The lower nose skin of a robot is 1.5 mm stainless sheet and needs a stiff inner edge by which it hangs on the chassis. Take the middle of the drive axle as datum. At the height in question the skin's inner face lies 490.3 mm ahead and 358.5 mm to each side, with 35° facets that start 199.5 mm off centre; its flanks end 210 mm ahead of the axle. Just above lies a flat steel plate with M5 threads at ±130 mm, 463 mm ahead, and at ±330 mm, 260 mm ahead. Screws go in from below. The floor is mopped, carts bump the nose, and 150 robots are built a year.

The rib turns a limp sheet into a frame and gives it four fixing points. I cut it flat from 3 mm 304, the same grade as the skin, so the two weld together and need no paint.

It is one U-shaped band about 45 mm wide. Its outer edge follows the skin's inner face, round the two facets and along both flanks, so it also sets the skin's shape while it is welded. The ends stop 7 mm short of the skin's own ends.

The four 5.5 mm holes lie 27 to 28 mm from the outer edge. That leaves about 14 mm of metal inside them, and room for a hex key clear of the skin. The rib lies flat against the chassis plate, and passes a bump on the nose into it through the four screws.

CAD program (build123d, mm):

```python
"""Front low rib.

x and y count from the middle of the drive axle, with -y ahead; z counts from the rib's underside. PLATE_Z and the nose's other heights count from the floor.
"""

import math
from build123d import *

LEFT, RIGHT = SIDES = (1, -1)
CLEAR = {3: 3.4, 4: 4.5, 5: 5.5, 6: 6.6, 8: 9, 12: 13.5}  # clearance holes
SKIN, PANEL, RIB = 1.5, 2, 3  # sheet thicknesses
BASE_HALF, BASE_TOP, SKIRT = 360, 383, 38
SKIN_TOP = BASE_TOP - PANEL
NOSE_TOP = -471
NOSE_SLOT = -497
NOSE_SKIRT = -484
FACET_X, FACET_ANGLE = 200, 35
FLANK_R = 90
NOSE_R = 40
SLOT_LOW = 182
SLOT_HIGH = 210
DISC_Y = 15
SIDE_WAIST = 232
RIB_W = 45
NOSE_RIB_SCREWS = [(s * x, y) for s in SIDES for x, y in ((330, -260), (130, -463))]
PLATE_Z = 128


def tan(degrees):
    return math.tan(math.radians(degrees))


def mirrored(corners):
    """The corners of one half, followed by those of the other."""
    return [*corners, *[(-u, *rest) for u, *rest in reversed(corners) if u]]


def outline(corners):
    """A closed outline. A third number rounds that corner, or chamfers it if it is negative."""
    with BuildSketch() as sketch:
        Polygon(*[tuple(c[:2]) for c in corners], align=None)
        for u, v, size in (c for c in corners if len(c) > 2):
            corner = sketch.vertices().sort_by_distance((u, v, 0))[0]
            fillet(corner, size) if size > 0 else chamfer(corner, -size)
    return sketch.sketch


def holes(d, points):
    """Round holes in the open sketch."""
    with Locations(*points):
        Circle(d / 2, mode=Mode.SUBTRACT)


def nose_at(z):
    """The y of the base's front face at that height."""
    if z > SLOT_HIGH:
        return NOSE_SLOT + (NOSE_TOP - NOSE_SLOT) * (z - SLOT_HIGH) / (SKIN_TOP - SLOT_HIGH)
    return NOSE_SLOT + (NOSE_SKIRT - NOSE_SLOT) * max(SLOT_LOW - z, 0) / (SLOT_LOW - SKIRT)


def end_corners(face, inset, flank_r, face_r):
    """The left half of the base's front or rear end in plan, from the face to the flank, set in from the skin."""
    way, x, flank = math.copysign(1, face), FACET_X - inset * tan(FACET_ANGLE / 2), BASE_HALF - inset
    y = face - way * inset
    return [(x, y, max(face_r - inset, 5)), (flank, y - way * (flank - x) * tan(FACET_ANGLE), max(flank_r - inset, 5))]


def nose(z, inset, end=None):
    """The front end in plan at that height, from flank to flank, which run back to end."""
    half = end_corners(nose_at(z), inset, FLANK_R + 2 * bool(inset), NOSE_R) + [(BASE_HALF - inset, end)] * (end is not None)
    return mirrored(half[::-1])[::-1]


def flat(corners, t, *drilled):
    """A flat piece on z = 0 with holes, given as (diameter, points)."""
    with BuildPart() as plate:
        with BuildSketch():
            add(outline(corners))
            for d, points in drilled:
                holes(d, points)
        extrude(amount=t)
    return plate.part


end, z = DISC_Y - SIDE_WAIST, PLATE_Z - RIB

result = flat(nose(z, SKIN + 0.05, end) + nose(z, SKIN + RIB_W, end)[::-1], RIB, (CLEAR[5], NOSE_RIB_SCREWS))
```
